Each line terminal of an outdoor 12 kV fuse cutout is a flat copper strap with an M8 stud. Some crews connect a bare conductor, looped once round the stud. This part holds that loop down on the strap.
- Strap: 30 mm wide, 3 mm thick, tinned. It ends 13 mm beyond the stud's axis.
- Stud: M8, standing 22 mm out of the strap. A 16 mm washer, a spring washer and a nut use 10.4 mm of it.
- Conductor: up to 7 mm thick. It must not spread out sideways as the nut is tightened, and the part must not spin with the nut.
- The conductor touches the strap directly, so this part need not carry the 100 A.
- Open air and rain, -40 to +45 °C.
- Two per cutout, 40,000 a year.

The nut must press a loop up to 7 mm thick onto a 30 mm strap without letting it spread. I use a flat plate with two ears bent down past the strap's edges.

The ears are 34 mm apart inside. Their 2 mm bend radii therefore start just where the strap ends, and the plate can lie flat on it. They reach 10.2 mm below the plate, so over a 7 mm conductor they still cover the strap's 3 mm edge. That closes the way out for the loop and stops the plate from spinning.

The washer reaches 8 mm from the axis and the loop's centre line lies at 7.5 mm, so the plate is squeezed more than bent. The stud leaves 22 - 10.4 - 7 = 4.6 mm for it, and 2.28 mm strip fits. At 26 mm long, it ends flush with the strap.

One blank with two bends suits stamping at 40,000 a year. Copper doesn't rust, so it needs no plating.

The part in build123d (millimetres):

```python
"""Conductor clamp."""

from build123d import *

CORNER_R = 2
M8_HOLE = 9
STRAP_W = 30
CLAMP_T = 2.28
CLAMP_R = 2
CLAMP_H = 26
CLAMP_DEPTH = 12.5


def strip(points, thickness, *radii):
    """Section of a bent strip that lies left of the points; one inside radius for all bends, or one each."""
    points = [Vector(p) for p in points]
    lefts = [(b - a).cross(c - b).Z > 0 for a, b, c in zip(points, points[1:], points[2:])]
    with BuildSketch(mode=Mode.PRIVATE) as section:
        with BuildLine():
            FilletPolyline(points, radius=[r + thickness * left for r, left in zip(radii * len(lefts), lefts)])
            offset(amount=thickness, side=Side.LEFT)
        make_face()
    return section.sketch


# Its ears straddle the terminal and keep the conductor under the plate
half, ear = STRAP_W / 2 + CLAMP_R + CLAMP_T, CLAMP_T - CLAMP_DEPTH
with BuildPart() as clamp:
    with BuildSketch(Plane.YZ):
        add(strip([(half, ear), (half, CLAMP_T), (-half, CLAMP_T), (-half, ear)], CLAMP_T, CLAMP_R))
    extrude(amount=CLAMP_H / 2, both=True)
    fillet(clamp.edges().filter_by(Axis.Y).group_by(Axis.Z)[0], 2 * CORNER_R)
    with BuildSketch():
        Circle(M8_HOLE / 2)
    extrude(amount=CLAMP_T, mode=Mode.SUBTRACT)

result = clamp.part
```
